In the head of a delivery robot one bracket ties together the cap, the front window and a camera; 1,500 are built a year. Datum is the robot's axis and the floor, with y to the front. Two 20 mm slotted profiles at x = ±62 offer their front faces at y = 168, up to 877 mm high. The door's pivot ends on the axis at 915 mm with an M5 thread. The cap's bosses stand at 918 mm, at (±30, 48), (±80, 68) and (±54, 118); the window's bosses meet the plane y = 171 at x = ±82, 770 and 890 mm high. The camera, 90 x 25 mm with two M3 holes 45 mm apart and a plug between them, must look forward and 25° down from about 830 mm. Cables from the cap need a way down. A hand may rest on the cap with 100 N.

The neighbours lie in two planes at right angles, so one bent sheet joins them: a web against the profiles and a flange under the cap, both 182 mm wide. It is 3 mm aluminium 5052, which bends well and keeps the head light.

The flange runs on past the axis and is screwed down on the pivot. If it ended free, 100 N at the farthest bosses, 121 mm from the web, would make it sag by at least 100 × 121³ / (3 × 70,000 × 426) = 2 mm. Held at both ends, it sags far less.

The camera sits on a flap bent out of the same blank, in a window of the web. The flap leans 25°, which sets the view without a separate part, and has a 16 mm hole for the plug. A 70 mm hole in the flange lets the cables down. Screws to cap, window and profiles pass through 4.5 mm holes.

CAD program (CadQuery, mm):

```python
"""Head bracket. Carries the cap, the front window and, on a flap, the front camera. Its flange is screwed down on the door's pivot."""

import math
import cadquery as cq

DECK = 3.04
BEND_R = 3.2
CLEAR = {3: 3.4, 4: 4.5, 5: 5.5, 6: 6.6}  # ISO 273 medium


def mirrored(*points):
    """Each point, and its twin on the other side."""
    return [(side * x, *rest) for x, *rest in points for side in (1, -1)]


def polar(r, *angles):
    return [(r * math.cos(math.radians(a)), r * math.sin(math.radians(a))) for a in angles]


UPRIGHT = 20
FRONT_UPRIGHT = (62, 158)
HEAD_Z, HEAD_W, HEAD_FOOT_Z, HEAD_SCREW_ZS = 915, 182, 678, (688, 714)
HEAD_Y = FRONT_UPRIGHT[1] + UPRIGHT / 2
CAP_BOSSES, FRONT_BOSSES = mirrored((30, 48), (80, 68), (54, 118)), mirrored((82, 770), (82, 890))  # those of the cap stand clear of the open door and its arm
FLAP_Z, FLAP_W, FLAP_L, FLAP_ANGLE = 852, 92, 42, 25  # tilts the front camera toward the floor
CAMERA_SCREW_X = 22.5
FLAP = cq.Location((0, HEAD_Y + DECK / 2, FLAP_Z), (1, 0, 0), -90 - FLAP_ANGLE) * cq.Location((0, 24, DECK / 2))


def folded(width, t, start, corner, end):
    """A sheet that is bent to the left along these mid-thickness corners (y, z)."""
    a, b, c = cq.Vector(*start), cq.Vector(*corner), cq.Vector(*end)
    up = cq.Vector(0, 0, 1)
    n1 = up.cross((b - a).normalized())
    n2 = up.cross((c - b).normalized())
    miter = (n1 + n2) * (t / 2 / (1 + n1.dot(n2)))
    n1, n2 = n1 * (t / 2), n2 * (t / 2)
    inner, outer = b + miter, b - miter
    outline = [a + n1, inner, c + n2, c - n2, outer, a - n1]
    return (
        cq.Workplane("YZ", origin=(-width / 2, 0, 0))
        .polyline([(p.x, p.y) for p in outline])
        .close()
        .extrude(width)
        .edges(cq.selectors.NearestToPointSelector((0, inner.x, inner.y)))
        .fillet(BEND_R)
        .edges(cq.selectors.NearestToPointSelector((0, outer.x, outer.y)))
        .fillet(BEND_R + t)
    )


HEAD_SCREWS = mirrored(*[(FRONT_UPRIGHT[0], z) for z in HEAD_SCREW_ZS])

web, top = HEAD_Y + DECK / 2, HEAD_Z + DECK / 2
tip = polar(FLAP_L, -90 - FLAP_ANGLE)[0]

window = cq.Workplane("XY").box(FLAP_W + 7, 6, 66).translate((0, web, FLAP_Z - 29))
flap = folded(FLAP_W, DECK, (web + tip[0], FLAP_Z + tip[1]), (web, FLAP_Z), (web, FLAP_Z + 8))
bracket = (
    folded(HEAD_W, DECK, (web, HEAD_FOOT_Z), (web, top), (-16, top))
    .cut(window)
    .union(flap)
)

# web
bracket = (
    bracket.copyWorkplane(cq.Workplane("XZ", origin=(0, HEAD_Y, 0)))
    .pushPoints(FRONT_BOSSES + HEAD_SCREWS)
    .hole(CLEAR[4], 4)
)

# flap
flap_plane = cq.Workplane(cq.Plane(FLAP))
bracket = (
    bracket.copyWorkplane(flap_plane)
    .pushPoints([(CAMERA_SCREW_X, 0), (-CAMERA_SCREW_X, 0)])
    .hole(CLEAR[3], 4)
    .copyWorkplane(flap_plane)
    .pushPoints([(0, 0)])
    .hole(16, 4)
)

# flange
flange_plane = cq.Workplane("XY", origin=(0, 0, HEAD_Z + DECK))
bracket = (
    bracket.copyWorkplane(flange_plane)
    .pushPoints(CAP_BOSSES)
    .hole(CLEAR[4], 4)
    .copyWorkplane(flange_plane)
    .pushPoints([(0, 0)])
    .hole(CLEAR[6], 4)
    .copyWorkplane(flange_plane)
    .pushPoints([(0, 95)])
    .hole(70, 4)
)

result = bracket
```
